Under each rear motor of a spraying drone we need a piece that clamps the arm tube from below and holds a spray nozzle. Datum: where the motor's axis meets the tube's, x outward, z up.

The tube is 25 mm in diameter with a 1 mm wall, ends at x = 20, where the motor's leads come out, and has an upright 5.2 mm hole at x = -20. The speed controller inside leaves room for a peg there as far as 9.5 mm from the tube's axis. The motor mount above meets this piece at z = 0, with a 0.2 mm gap. Four M3 screws in 5 mm sleeves pass at x = ±13.5, y = ±21; their heads bear at z = -4.1. They also hold the motor, whose rotor lifts with up to 59 N.

The nozzle nipple, M12 x 1 and 12 mm long, seats at z = -47 on the motor's axis. The hose fitting, M8 x 1 and 8 mm long, enters from the frame's side at x = -13, z = -27.

The liquid is at 3 bar, with crop chemicals in it. Allow for a 50 N knock at the spray tip, z = -87. 3,000 a year.

Clamp and liquid passage are one moulding, so there is no joint between them to leak or loosen. PA6-GF30 has the stiffness for the clamp; its resistance to the chemicals in use has to be soak-tested.

The upper part is a half-shell with a 5 mm peg and four 4 mm lugs for the screws. Below it hangs a 16 mm stem with a blind 10 mm bore. The bore stops at z = -15.5 and leaves 3 mm of plastic under the tube.

Ribs 2.4 to 2.8 mm thick at the shell run down the stem and narrow toward the nozzle. Even without them, the knock gives 50 x 54 / 275 = 10 MPa at the end of the M12 thread, where the wall is only 2 mm. The rotor's lift adds 59 / 4 x 6 / 25 = 3.5 MPa where each lug meets the shell.

A slide forms the 13 mm boss for the hose. Both threads are cut after moulding, which spares the tool two unscrewing cores.

The model, in FreeCAD:

```python
"""Nozzle stem."""

import FreeCAD as App
import Part
from FreeCAD import Vector
from math import radians, sqrt, tan

DRAFT = 1
RIB_DRAFT = 0.6
CORNER_R, RIB_ROOT_R = 1.2, 0.8  # inside corners; the smaller is where stem and ribs meet the shell
CLAMP_GAP = 0.2  # the screws close it, and then clamp through their sleeves
TUBE_D, TUBE_WALL, TUBE_END = 25, 1, 20
MOUNT_X = (-30, 22)
MOUNT_D = 30
MOTOR_HOLES = (27, 42)
MOUNT_PEG_X, MOUNT_PEG_D, MOUNT_PEG_L, CAP_LUG = -20, 5, 3, 4
MOUNT_BOSS = 9.4
LIMITER_D = 5
STEM_D = 16
STEM_BORE = 10
STEM_FIN = 14
STEM_Z = -47
PORT_Z = -27
ADAPTER_D = 12
ADAPTER_L = 12
UP = Vector(0, 0, 1)
DOWN = Vector(0, 0, -1)
OUT = Vector(1, 0, 0)
SIDES = (1, -1)


def slope(angle):
    return tan(radians(angle))


def rod(at, way, d, length, draft=0):
    """A round boss or hole; it narrows by its draft."""
    if draft:
        return Part.makeCone(d / 2, d / 2 - length * slope(draft), length, Vector(*at), way)
    return Part.makeCylinder(d / 2, length, Vector(*at), way)


def polygon(points):
    return Part.makePolygon(points + points[:1])


def box_points(x0, x1, y0, y1, z):
    return [Vector(x0, y0, z), Vector(x1, y0, z), Vector(x1, y1, z), Vector(x0, y1, z)]


def rib(x0, x1, width, top, angle):
    """An upright rib, turned about z; it narrows by its draft down to the end of the stem."""
    inset = (top - STEM_Z) * slope(RIB_DRAFT)
    w = width / 2
    upper = polygon(box_points(x0, x1, -w, w, top))
    lower = polygon(box_points(x0 + inset, x1 - inset, -w + inset, w - inset, STEM_Z))
    return Part.makeLoft([upper, lower], True, True).rotated(Vector(0, 0, 0), UP, angle)


def creases(body):
    """A body's sharp inside corners."""
    found = []
    for edge in body.Edges:
        faces = body.ancestorsOfType(edge, Part.Face)
        if len(faces) != 2:
            continue
        middle = edge.discretize(3)[1]
        a, b = [face.normalAt(*face.Surface.parameter(middle)) for face in faces]
        # beside an inside corner, the way out of one face is still in the body
        if a.cross(b).Length > 0.2 and body.isInside(middle + (b - a) * 0.01, 1e-6, False):
            found.append(edge)
    return found


def corners(w, h):
    return [(s * w / 2, t * h / 2) for s in SIDES for t in SIDES]


def lug_outline(x, y, z, r, inner):
    side = 1 if y > 0 else -1
    a, b = Vector(x - r, y, z), Vector(x + r, y, z)
    arc = Part.Arc(a, Vector(x, y + side * r, z), b).toShape()
    legs = Part.makePolygon([b, Vector(x + r, side * inner, z), Vector(x - r, side * inner, z), a])
    return Part.Wire([arc] + legs.Edges)


def clamp_lugs(holes, z, height, d, inner):
    """A lug for each screw of a split clamp, tied in to the pipe."""
    inset = abs(height) * slope(DRAFT)
    return [
        Part.makeLoft(
            [lug_outline(x, y, z, d / 2, inner), lug_outline(x, y, z + height, d / 2 - inset, inner + inset)],
            True,
            True,
        )
        for x, y in holes
    ]


MOUNT_HOLES = corners(*MOTOR_HOLES)


def tube_seat():
    """The room for the tube; the lip beyond it keeps the leads off the sawn edge."""
    r, lip = TUBE_D / 2, TUBE_D / 2 - TUBE_WALL - 0.3
    points = [(-70, 0), (40, 0), (40, lip), (TUBE_END + 0.8, lip), (TUBE_END + 0.4, r), (-70, r)]
    outline = Part.Face(polygon([Vector(x, y, 0) for x, y in points]))
    return outline.revolve(Vector(0, 0, 0), OUT, 360)


def make_mount_cap():
    split_z = -CLAMP_GAP / 2
    cap = rod((MOUNT_X[0], 0, 0), OUT, MOUNT_D, MOUNT_X[1] - MOUNT_X[0] + 8)
    side = [(MOUNT_X[0], split_z), (MOUNT_X[0] + 0.3, -16), (MOUNT_X[1] - 1, -16), (MOUNT_X[1] + 7, split_z)]
    cap = cap.common(Part.Face(polygon([Vector(x, -20, z) for x, z in side])).extrude(Vector(0, 40, 0)))
    cap = cap.multiFuse(clamp_lugs(MOUNT_HOLES, split_z, -CAP_LUG, MOUNT_BOSS, TUBE_D / 2 - 1)).removeSplitter()
    cap = cap.makeFillet(CORNER_R, creases(cap))
    cap = cap.cut(tube_seat())
    cap = cap.fuse(rod((MOUNT_PEG_X, 0, -TUBE_D / 2 - 0.5), UP, MOUNT_PEG_D, MOUNT_PEG_L, DRAFT))
    for x, y in MOUNT_HOLES:
        cap = cap.cut(rod((x, y, split_z), DOWN, LIMITER_D + 0.3, CAP_LUG, -RIB_DRAFT))
    return cap


PORT_X, PORT_D = -13, 13


def make_nozzle_stem():
    top, reach = -4, STEM_FIN + 4

    bore = rod((0, 0, STEM_Z), UP, STEM_BORE, -MOUNT_D / 2 - 0.5 - STEM_Z, RIB_DRAFT)
    bore = bore.makeFillet(CORNER_R, [e for e in bore.Edges if e.BoundBox.ZMin > -MOUNT_D / 2 - 0.6])

    ribs = [rib(-reach, reach, 2.8, top, a) for a in (90, 0)]
    ribs += [rib(0, reach * sqrt(2), 2.6, top, a) for a in (45, -45)]
    stem = rod((0, 0, STEM_Z), UP, STEM_D, top - STEM_Z, -RIB_DRAFT)
    stem = stem.multiFuse(ribs).removeSplitter()
    stem = stem.makeFillet(CORNER_R, creases(stem))
    stem = stem.fuse(rod((MOUNT_X[0], 0, 0), OUT, MOUNT_D, 70))
    stem = stem.cut(Part.makeBox(100, 60, 30, Vector(-50, -30, top))).removeSplitter()
    stem = stem.makeFillet(RIB_ROOT_R, creases(stem))

    shell_z = -MOUNT_D / 2
    room = Part.makeCone(STEM_D / 2 - 0.5, STEM_FIN, shell_z - STEM_Z, Vector(0, 0, STEM_Z))
    room = room.fuse(Part.makeCone(STEM_FIN, STEM_FIN + 0.2, top - shell_z, Vector(0, 0, shell_z))).removeSplitter()
    # its seam lies between two ribs
    stem = stem.common(room.rotated(Vector(0, 0, 0), UP, 135)).removeSplitter()
    stem = stem.fuse(rod((0, 0, STEM_Z), UP, STEM_D, top - STEM_Z, -RIB_DRAFT)).removeSplitter()
    stem = stem.fuse(rod((PORT_X, 0, PORT_Z), OUT, PORT_D, -PORT_X, -DRAFT)).removeSplitter()
    stem = stem.cut(rod((MOUNT_X[0], 0, 0), OUT, TUBE_D + 2, 70)).removeSplitter()
    stem = stem.fuse(make_mount_cap()).removeSplitter()
    stem = stem.cut(bore)
    stem = stem.cut(rod((PORT_X, 0, PORT_Z), OUT, 8, -PORT_X))  # M8 x 1 for the hose fitting
    stem = stem.cut(rod((0, 0, STEM_Z), UP, ADAPTER_D, ADAPTER_L + 2))
    stem = stem.cut(rod((0, 0, STEM_Z), UP, ADAPTER_D - 1, ADAPTER_L + 4))
    return stem


result = make_nozzle_stem()
Part.show(result)
```
